The robot's head looks too boxy. Please give its four long side edges a soft, rounded finish with one piece used four times, 200,000 a year.

It sits on a row of six studs, 4.84 mm in diameter and 1.7 mm high, at 8 mm pitch. With the middle of the row as datum, x runs along it and y points to the outside of the head. A side panel of 9.6 mm height begins at y = -4.1, and the two should end level. Along x there are 48 mm of room.

There is no load beyond a child's grip, but it must stay on when the toy is picked up by its head, and survive a fall.

I start from a block of 47.8 by 7.8 by 9.6 mm, level with the panel, and round its outer top edge with a 7 mm radius. That takes nearly the whole width, so the edge reads as round. There are no studs on top.

The underside has a slot 4.8 mm wide with 1.5 mm walls that grip the six studs, and pegs of 3.2 mm between them. The radius limits how deep this slot can go. At 5.6 mm, its outer corner comes within about 0.7 mm of the curve; at the 8.4 mm of a normal brick it would break through.

The cost is about 4 mm of solid plastic along the inner side, which may sink a little, so packing pressure needs care. ABS, injection moulded and parted at the underside, gives the grip and the toughness.

The model, in CadQuery:

```python
"""Head corner. A 1 x 6 brick whose +y edge is rounded right off."""

import math
import cadquery as cq

PITCH = 8
PLAY = 0.2  # between neighbouring pieces
BEAM_T = 7.8
STUD = 4.8
BRICK_H = 9.6
BRICK_WALL = 1.5
HEAD_SIDE = 48


def tan(degrees):
    return math.tan(math.radians(degrees))


def hollow(length, depth):
    """The underside of a brick: straight where it grips the studs, drafted above, with pegs between the studs."""
    inside = (length * PITCH - PLAY - 2 * BRICK_WALL, PITCH - PLAY - 2 * BRICK_WALL)
    room = (
        cq.Workplane("XY")
        .rect(*inside)
        .extrude(2)
        .union(cq.Workplane("XY", origin=(0, 0, 2)).rect(*inside).extrude(depth - 2, taper=0.7))
    )
    across = PITCH - STUD
    lean = (depth - 2) * tan(0.7)
    peg = (
        cq.Workplane("XZ")
        .polyline([(0, 0), (across / 2, 0), (across / 2, 2), (across / 2 + lean, depth), (0, depth)])
        .close()
        .revolve(360, (0, 0), (0, 1))
    )
    for i in range(length - 1):
        room = room.cut(peg.translate(((i - (length - 2) / 2) * PITCH, 0, 0)))
    return room


result = (
    cq.Workplane("XY")
    .rect(HEAD_SIDE - PLAY, BEAM_T)
    .extrude(BRICK_H, taper=0.6)
    .faces(">Z")
    .edges(">Y")
    .fillet(7)
    .cut(hollow(6, 5.6))
)
```
